- Insulates the copper coils from the steel in one slot of a motor's stator. Each motor has twelve slots; 48,000 liners a year.
- Datum: motor axis.
- The slot lies between two teeth, 30° apart and 6.6 mm wide. It runs from 25.8 to 36 mm, measured along each tooth, with 0.4 mm corner radii.
- Its mouth toward the bore is 2.4 mm wide. The winding needle needs 2 mm of it.
- The steel is 63 mm long, with a 1.2 mm plastic end plate at each end, slotted alike.
- Wire of 0.75 mm is pulled in under tension. A separate wedge closes the mouth afterwards from inside.
- About 325 V DC supply; winding up to about 135 °C; resin is drawn in later.

Wire pulled over steel edges would cut a thin film, and the heat rules out common plastics. PPSU, 0.5 mm thick, stands the temperature and keeps its shape while the needle works.

The section is constant, so it is drawn as a profile and cut to 65.4 mm. That covers the steel and both end plates, and no raw steel edge is left at the ends.

The liner follows the slot's walls. Its outer corners have a 0.8 mm radius, larger than the slot's 0.4 mm, so it seats on the flats and does not ride on the corners. At the mouth, two lips reach 0.2 mm past the tooth tips. They shield the wire from the steel edge on its way in, leave the needle exactly 2 mm, and give the wedge a surface to overlap.

The model, in CadQuery:

```python
"""Slot liner."""

import math
import cadquery as cq

TEETH, SHEET, LAYERS = 12, 0.5, 126
STACK_L = SHEET * LAYERS
TOOTH_W = 6.6
TOOTH_FROM = 25.8
TOOTH_TO = 36
HALF_PITCH = 180 / TEETH
LINER_T = 0.5
LINER_R = 0.3
FORMER_T = 1.2
NEEDLE_GAP = 2


def polar(r, angle):
    return r * math.cos(math.radians(angle)), r * math.sin(math.radians(angle))


def turned(point, angle):
    """A point (x, y) turned about the origin."""
    c, s = polar(1, angle)
    return point[0] * c - point[1] * s, point[0] * s + point[1] * c


def slope(angle):
    return math.tan(math.radians(angle))


def mirrored(half, axis):
    """The corners of a half, followed by their images with x (axis 0) or y (axis 1) turned round."""
    return half + [tuple(-v if k == axis else v for k, v in enumerate(p)) for p in reversed(half)]


LINER_L = STACK_L + 2 * FORMER_T


def beside_slot(x, gap):
    """How far across a tooth, at x along it, one may go and leave this gap in the middle of the slot."""
    return x * slope(HALF_PITCH) - gap / 2 / math.cos(math.radians(HALF_PITCH))


def slot_wall(lip, inset):
    """Corners of a slot that lies along +x, from under one tooth tip round to the other, set in from its walls."""
    x0, x1, y = TOOTH_FROM + inset, TOOTH_TO - inset, TOOTH_W / 2 + inset
    half = [turned(p, -HALF_PITCH) for p in ((x0, TOOTH_W / 2 + lip), (x0, y), (x1, y))]
    both = mirrored(half, 1)
    return both[:3] + [(x1 / math.cos(math.radians(HALF_PITCH)), 0)] + both[3:]


def stands_on(points):
    """A test for upright edges that stand on one of these points."""
    return lambda e: any(math.hypot(e.Center().x - x, e.Center().y - y) < 0.01 for x, y in points)


def make_slot_liner():
    """Its lips stand out past the tooth tips, and leave only the needle's way open."""
    lip = beside_slot(TOOTH_FROM, NEEDLE_GAP) - TOOTH_W / 2
    outer = slot_wall(lip, 0)
    inner = slot_wall(lip, LINER_T)
    return (
        cq.Workplane("XY")
        .polyline(outer + inner[::-1])
        .close()
        .extrude(LINER_L)
        .edges("|Z")
        .filter(stands_on(outer[1:-1]))
        .fillet(LINER_R + LINER_T)
        .edges("|Z")
        .filter(stands_on(inner[1:-1]))
        .fillet(LINER_R)
    )


result = make_slot_liner()
```
